Two of these carry the hot tailpipe of a drone's fogger, and one design must serve both places. That makes 100 a year.

Measure from the pipe's axis. The pipe is 14 mm outside, reaches about 550 °C and slides up to 6.5 mm lengthwise as it grows. A welded boss, 10 mm in diameter, stands on its right side and ends 16.5 mm from the axis; the rear support slides on from the front and must pass it. The floor's upper face is 65 mm below, with M3 screws at 30 mm to each side and 10 mm ahead of the support. The duct around is 134.8 mm wide inside.

Two thin jackets end here, with bores of 70 and 36 mm and walls of 0.3 mm. Each has three tabs, 6 mm wide and 4 mm long, at 60°, 180° and 300° from the right. The rear support holds both jackets, the front one only the smaller, plus a 40 mm nozzle on its front face. Cooling air must pass along the pipe. The load is about 5 N.

With 5 N to carry, 0.5 mm stainless steel 304 is enough, and it can flex a little as the jackets lengthen. The piece is laser-cut, 82 mm wide, and reaches 41 mm above the axis. One bend makes a 16 mm foot for the two screws.

A 35 mm opening lets the air through. The boss passes it too, between two fingers: its rim reaches 17.24 mm from the axis, which leaves 0.26 mm. Three fingers reach into it and guide the pipe with 0.3 mm of play, so it slides freely. They taper from about 12 mm at the root to 2.4 mm at the tip, which leaves most of the opening to the air and little contact for heat.

Slots of 7.5 × 1 mm take the jackets' tabs. Both rings of slots are in every piece, so the same support fits front and rear; the outer ring is simply unused at the front.

CAD program (build123d, mm):

```python
"""Pipe support. The tailpipe slides on three fingers as it grows with the heat; the cooling air passes between them."""

from build123d import *

M3_CLEAR = 3.4
BEND_R = 1
CRADLE_Z = 147
BUSH_L = 26
ISOLATOR_H = 15
POD_Z = CRADLE_Z + BUSH_L / 2 + ISOLATOR_H
DUCT_H = 132
FLOOR_T = 1
FLOOR_GAUGE = 10
JET_Z = POD_Z + DUCT_H / 2
PIPE_D = 14
SUPPORT_T = 0.5
SUPPORT_SIZE = (82, 41)
SUPPORT_FOOT = (16, FLOOR_GAUGE)
SUPPORT_BOLT_XS = (-30, 30)
SLEEVE_R = 35
COOLING_R = 18
JACKET_TAB = (6, 4)
JACKET_TAB_ANGLES = (30, 150, 270)


def facing(origin, z_dir, x_dir=None):
    return Plane(origin=origin, z_dir=z_dir, x_dir=x_dir).location


def flange(start, end, height, t):
    """A bend and its upright leg; start and end lie on the outer mould line, with the sheet to their left."""
    way, r = Vector(*end) - Vector(*start), BEND_R + t
    with BuildPart() as part:
        with BuildSketch(Plane(origin=start, x_dir=Vector(0, 0, 1).cross(way), z_dir=way)):
            with Locations((r, r)):
                Circle(r)
                Circle(BEND_R, mode=Mode.SUBTRACT)
            Rectangle(r, r, align=Align.MIN, mode=Mode.INTERSECT)
            with Locations((0, r)):
                Rectangle(t, height - r, align=Align.MIN)
        extrude(amount=way.length)
    return part.part


TAB_TURNS = [Rot(0, 0, a - 90) for a in JACKET_TAB_ANGLES]


def tab_slots(*radii):
    with BuildSketch() as sketch:
        with Locations(*[turn * Pos(radius, 0) for radius in radii for turn in TAB_TURNS]):
            SlotOverall(JACKET_TAB[0] + 1.5, 1, rotation=90)
    return sketch.sketch


def bulkhead(size, t, foot, bolts, openings):
    """The pipe's axis is z, +y is up, and +z is ahead, from the rear face at z = 0; the foot folds toward +z."""
    (width, top), floor = size, POD_Z + FLOOR_T - JET_Z
    with BuildPart() as part:
        with BuildSketch() as sketch:
            with Locations((0, floor + BEND_R + t)):
                Rectangle(width, top - floor - BEND_R - t, align=(Align.CENTER, Align.MIN))
            fillet(sketch.vertices().group_by(Axis.Y)[-1], 10)
            add(openings, mode=Mode.SUBTRACT)
        extrude(amount=t)
        add(flange((-width / 2, floor), (width / 2, floor), foot[0], t))
        with Locations(*[facing((x, floor, foot[1]), (0, -1, 0)) for x in bolts]):
            Hole(M3_CLEAR / 2, 2)
    return part.part


tip = PIPE_D / 2 + 0.3
with BuildSketch() as openings:
    Circle(COOLING_R - 0.5)
    with Locations(*TAB_TURNS):
        Polygon((tip, -1.2), (COOLING_R, -7), (COOLING_R, 7), (tip, 1.2), align=None, mode=Mode.SUBTRACT)
    add(tab_slots(SLEEVE_R, COOLING_R))

result = bulkhead(SUPPORT_SIZE, SUPPORT_T, SUPPORT_FOOT, SUPPORT_BOLT_XS, openings.sketch)
```
